- Bends a finger's knuckle by 72 degrees with about 0.2 N m, on air at 1.6 bar, and passes it on to the next bladder.
- Datum: top of a 9 x 0.3 mm steel strip along the underside, where bending starts; fingertip toward -x.
- Rear, in a rigid pocket 14.8 mm wide: a metal plug from x = 11 to -3, for a D-shaped bore 10.6 mm wide, floor at 2.5, roof centre at 9. From x = 6 to 11 it is 0.4 a side larger, and thread tied round the outside clamps the wall there. A ridge with a tapered nose, from x = -1 to -3, is as large.
- Front: the next bladder begins at x = -44.4, with a bore of that same section open to x = -61.
- 0.3 mm aramid thread, wound round bladder and strip, limits swelling; between its turns the wall can still bulge.
- A soft pad is bonded underneath, 1.5 below the datum.
- 150 a year. Resin printers, none for rubber; no steel moulds.

The piece has to stretch along its roof but not along the strip, and swell a little between the turns of thread, so I cast it in Shore A 30 silicone, round a ribbed rod in a printed mould. The soft wall rides over the rod's ribs as it is drawn.

Eleven ribs at 4 mm pitch fill the 44 mm that bend, with 0.8 mm grooves for the thread. The wall follows the ribs, 1 mm at the sides and 1.2 mm in the roof, so the bore is 125 mm2 in a groove and 144 mm2 under a rib. As cast that gives 0.15 to 0.18 N m; swelling must add the rest. The first rib stays solid to seat the plug, and the last to rim the end wall.

At the root a 3 mm wide groove takes the clamping thread over a 1.7 mm wall. In front, a spigot 16 mm long, 0.2 mm a side under the next bore, leaves room for adhesive. A 3 mm airway runs through it.

CAD program (build123d, mm):

```python
"""Knuckle bladder."""

import math
from functools import cache
from build123d import *

CROWN = 9  # centre of the roof over the plate
BLOCK_R, RIB_R, GROOVE_R = 7.5, 7, 6.3
CHAMBER_R, FLOOR, CHAMBER_CORNER, CAP_STOP = 5.3, 2.5, 3, 1.5  # the chamber ends short of the last turn of thread
BELLOWS_T, BELLOWS_CORNER = GROOVE_R - CHAMBER_R, 2  # past plug and spigot the chamber is a bellows: its wall follows the ribs at this thickness
CHAMBER_DROP = 0.2  # its roof is this much thicker: roof and plate set how far a segment curls at full pressure
RIB_PITCH, GROOVE_W, RIB_FOOT = 4, 0.8, 5  # the ribs end round at their foot, over a smooth band
SET_BACK = GROOVE_W / 2  # of each block from the last turn, so that the end grooves are as wide as the others
MIDDLE_L, CAP_L = 15, 10
ROOT_L = 11
CAP_RAKE, CAP_EDGE, BEVEL, EDGE_R = 0.5, 1.5, 0.8, 1
GAP = 1.5
PAD_T = 2
PAD_Z = -GAP - PAD_T
SEAT_L, SEAT_W = 2.4, 11.2  # under each rib both lips have a seat for the pad; the thread runs between the seats
BOND, SPIGOT_PAST = 0.2, 1.5  # the film of adhesive on spigot and plug; the spigot ends under the outer bladder's first rib
PLATE_W = 9
PLATE_T = 0.3
PLATE_PLAY = 0.1
RECESS_W, LIP_H, LIP_R = PLATE_W + 2 * PLATE_PLAY, 0.8, 1.2  # the plate lies sunk between two lips, which keep the thread 0.5 off its edges
HOOK_H, HOOK_R, HOOK_SLOT = 5, 4 * PLATE_T, 1  # the plate's tip is bent up into the cap, ahead of the tip loop
NOSE_H, NOSE_ANGLE = 0.8, 30
NOSE_L = NOSE_H / math.tan(math.radians(NOSE_ANGLE))
LAND_L = 5
SEIZING_R = 7
SEIZING_L = 3
SEIZING_X = ROOT_L - LAND_L / 2
AIRWAY_D = 3
PORT_Z = (FLOOR + CROWN + CHAMBER_R) / 2
FINGER_ROLL = -10  # the fingers close toward the ball of the thumb, and the thumb's pad faces them
DIGITS = {
    "index": ((11, 10), (2.5, -34, -1.5), 8, 8.5, FINGER_ROLL),
    "middle": ((11, 10), (-2, -14.5, 2), 0.5, 0, FINGER_ROLL),
    "ring": ((11, 10), (2, 7, 1.5), -3, 0, FINGER_ROLL),
    "little": ((9, 8), (1, 29, -2.5), -5.5, 1, FINGER_ROLL),
    "thumb": ((12,), (18, -58.5, -46), 30, 48, 111),
}
TAPE_T = 1
LOOP_W = 5
LOOP_NIP, SLOT_WALL = 0.2, 1  # a loop runs through its block, over the plate that lifts it; the slot nips its edges, so that it stays there when open


def across(x):
    return Plane.YZ.offset(x)


def dee(radius, bottom, corner):
    """A round roof about the crown, on straight sides and a flat bottom."""
    with BuildSketch() as section:
        with BuildLine():
            FilletPolyline((radius, CROWN), (radius, bottom), (-radius, bottom), (-radius, CROWN), radius=corner)
            ThreePointArc((-radius, CROWN), (0, CROWN + radius), (radius, CROWN))
        make_face()
    return section.sketch


def chamber(grown=0):
    return dee(CHAMBER_R + grown, FLOOR - grown, CHAMBER_CORNER + grown)


def bar(section, x0, x1):
    """A section drawn along x."""
    with BuildPart() as length:
        with BuildSketch(across(x0)):
            add(section)
        extrude(amount=x1 - x0)
    return length.part


@cache
def rib(inset=0, crown=CROWN):
    """One rib about x = 0: over the roof, down both sides, and round at its feet. Inset by the wall, it is the rib's hollow."""
    half = (RIB_PITCH - GROOVE_W) / 2
    radius = (half ** 2 + (RIB_R - GROOVE_R) ** 2) / (2 * (RIB_R - GROOVE_R))
    inside = (GROOVE_R + CHAMBER_R) / 2 - inset
    with BuildPart() as bead:
        with BuildSketch(Plane.XY.offset(RIB_FOOT)) as crest:
            with Locations((0, RIB_R - radius)):
                Circle(radius - inset)
            split(bisect_by=Plane.ZX.offset(inside))
        extrude(amount=crown - RIB_FOOT)
        with BuildSketch(Plane.XY.offset(RIB_FOOT)):
            add(crest.sketch_local)
            split(bisect_by=Plane.YZ)
        revolve(axis=Axis((0, 0, RIB_FOOT), (0, 1, 0)), revolution_arc=180)
        mirror(about=Plane.XZ)
        with BuildSketch(Plane.XY.offset(crown)):
            add(crest.sketch_local)
        revolve(axis=Axis((0, 0, crown), (1, 0, 0)), revolution_arc=180)
    return bead.part


@cache
def ribs(count):
    """A ribbed length from x = 0 toward the tip, with a flat-bottomed groove for the thread between its ribs and at both ends."""
    length = count * RIB_PITCH
    with BuildPart() as ribbed:
        add(bar(dee(GROOVE_R, -LIP_H, LIP_R), -length - SET_BACK, SET_BACK))
        with Locations((-length / 2, 0, 0)), GridLocations(RIB_PITCH, 0, count, 1):
            add(rib())
            Box(SEAT_L, SEAT_W, GAP, align=(Align.CENTER, Align.CENTER, Align.MAX))
    return ribbed.part


def block(x0, x1, bevels, raked=False):
    """A smooth block down to the pad, bevelled at the ends named by their x. A cap's front is raked and rounded."""
    with BuildPart() as smooth:
        add(bar(dee(BLOCK_R, PAD_Z - 2 * CAP_EDGE, 2 * CAP_EDGE), x0, x1))
        chamfer([edge for x in bevels for edge in smooth.edges().filter_by_position(Axis.X, x - 0.01, x + 0.01)], BEVEL)
        if raked:
            split(bisect_by=Plane((x0 + CAP_RAKE, 0, -GAP), z_dir=(CROWN + BLOCK_R + GAP + EDGE_R, 0, CAP_RAKE)))
            fillet(smooth.faces().sort_by(Axis.X)[0].edges(), CAP_EDGE)
        split(bisect_by=Plane.XY.offset(-GAP))
    return smooth.part


def tip_loop_x(count):
    """From the start of the last ribbed length."""
    return -count * RIB_PITCH - SET_BACK - SLOT_WALL - (LOOP_W - LOOP_NIP) / 2


def hook_x(count):
    """Where the plate begins to bend up."""
    return tip_loop_x(count) - LOOP_W / 2


def bladder_ends(count, rooted, capped):
    return -count * RIB_PITCH - (CAP_L if capped else MIDDLE_L + SPIGOT_PAST), ROOT_L if rooted else MIDDLE_L - SET_BACK


def recess(count, capped, rear, bottom):
    """The plate's bed in a bladder's underside. In a cap it turns up into the slot for the hook."""
    with BuildPart() as bed:
        with BuildSketch(Plane.XZ):
            with BuildLine():
                if capped:
                    back = hook_x(count) - HOOK_R
                    front, top = back - HOOK_SLOT, HOOK_H + BOND
                    FilletPolyline((rear, 0), (back, 0), (back, top), radius=HOOK_R)
                    Polyline((back, top), (front, top), (front, bottom), (rear, bottom), (rear, 0))
                else:
                    front = -count * RIB_PITCH - SET_BACK
                    Polyline((rear, 0), (front, 0), (front, bottom), (rear, bottom), close=True)
            make_face()
        extrude(amount=RECESS_W / 2, both=True)
    return bed.part


def cores(count, capped, front, rear):
    """The chamber, and the airway that leads on through a spigot. The chamber's mouth at the rear takes a plug or a spigot,
    and ramps down into the bellows. The ribs are hollow, but for the first, which seats plug or spigot, and the last, which rims the end wall."""
    end = CAP_STOP - count * RIB_PITCH
    mouth, waist = chamber(), Pos(0, -CHAMBER_DROP) * dee(CHAMBER_R, BELLOWS_T + CHAMBER_DROP, BELLOWS_CORNER)
    with BuildPart() as room:
        for x, section in ((rear, mouth), (-RIB_PITCH / 2, mouth), (-RIB_PITCH, waist)):
            with BuildSketch(across(x)):
                add(section)
        loft(ruled=True)
        add(bar(waist, end, -RIB_PITCH))
        with Locations((-count * RIB_PITCH / 2, 0, 0)), GridLocations(RIB_PITCH, 0, count - 2, 1):
            add(rib(BELLOWS_T, CROWN - CHAMBER_DROP))
        fillet(room.edges(Select.NEW), BELLOWS_T)
        if not capped:
            with BuildSketch(across(end)):
                with Locations((0, PORT_Z)):
                    Circle(AIRWAY_D / 2)
            extrude(amount=front - end)
    return room.part


def nosed(section, x0, x1):
    """A length that goes into a chamber, with a lead-in at x0."""
    with BuildPart() as length:
        add(bar(section, x0, x1))
        end = length.faces().sort_by(Axis.X)[0]
        chamfer(end.edges(), NOSE_H, NOSE_L, reference=end)
    return length.part


count = DIGITS["index"][0][0]
rooted = True
capped = False

end = -count * RIB_PITCH - SET_BACK
front, rear = bladder_ends(count, rooted, capped)
with BuildPart() as body:
    add(ribs(count))
    add(block(SET_BACK, rear, [SET_BACK] if rooted else [SET_BACK, rear]))
    add(block(front, end, [end], raked=True) if capped else nosed(chamber(-BOND), front, end))
    if rooted:
        with BuildSketch(across(SEIZING_X)):  # the seizing's groove
            add(dee(BLOCK_R + 1, PAD_Z, LIP_R))
            add(dee(SEIZING_R, -LIP_H, LIP_R), mode=Mode.SUBTRACT)
        extrude(amount=SEIZING_L / 2, both=True, mode=Mode.SUBTRACT)
    if capped:
        with BuildSketch(Plane.XZ):  # the slots for the loops
            with Locations(*[(x, TAPE_T / 2) for x in ([tip_loop_x(count)] if rooted else [tip_loop_x(count), MIDDLE_L / 2])]):
                Rectangle(LOOP_W - LOOP_NIP, TAPE_T)
        extrude(amount=BLOCK_R + 1, both=True, mode=Mode.SUBTRACT)
    add(recess(count, capped, rear, PAD_Z), mode=Mode.SUBTRACT)
    add(cores(count, capped, front, rear), mode=Mode.SUBTRACT)

result = body.part
```
